Design the easel that the viewer sees in a miniature painter's scene. It is the flat front of a tripod, and a cloth picture is glued on it.

Sizes are from the middle of its foot, measured up the slope:
- It stands on a flat wooden top 10 mm wide and leans back 17.5°.
- Picture: 26.5 x 37.5 mm, with its lower edge 17.5 mm up. A border should show all round.
- Behind it, a frame 1.5 mm thick is glued on between 13 and 50 mm up, reaching from 7.5 mm on the far side to 9.5 mm on the near side. The wires in the frame carry the weight.
- The whole toy may be 40 mm wide.
- A brush comes within about 1 mm of the picture, so the face must stay flat.
- 200 a year, dry indoor use.

The wires carry the load, so this piece only has to look like an easel and stay flat. 0.5 mm card does that once it is glued to the frame. Panel, post and plinth are laser-cut in one outline, which leaves no joints to line up, and are then coloured brown.

The panel is 32 x 47.5 mm and starts 11.5 mm up. It shows a border of 2.75 mm at the sides, 4 mm above and 6 mm below the picture. It also covers the whole frame behind.

Below it, a post 5.5 mm wide leads to a plinth 11 mm wide and 7 mm high, about as wide as the wood it stands on. The plinth's upper corners have a 1.5 mm radius. The post is the narrowest web, and still far wider than a laser needs in thin card.

CAD program (CadQuery, mm):

```python
"""Easel card. Plinth, post and panel in one."""

import cadquery as cq

CARD_T = 0.5
PANEL_W, PANEL_H, PANEL_Y = 32, 47.5, 11.5
POST_W, PLINTH_W, PLINTH_H, PLINTH_R = 5.5, 11, 7, 1.5

upright = (True, False, False)
plinth = (
    cq.Workplane("XY")
    .box(PLINTH_W, PLINTH_H, CARD_T, centered=upright)
    .edges("|Z and >Y")
    .fillet(PLINTH_R)
)
post = cq.Workplane("XY").box(POST_W, PANEL_Y, CARD_T, centered=upright)
panel = cq.Workplane("XY", origin=(0, PANEL_Y, 0)).box(
    PANEL_W, PANEL_H, CARD_T, centered=upright
)

result = plinth.union(post).union(panel)
```
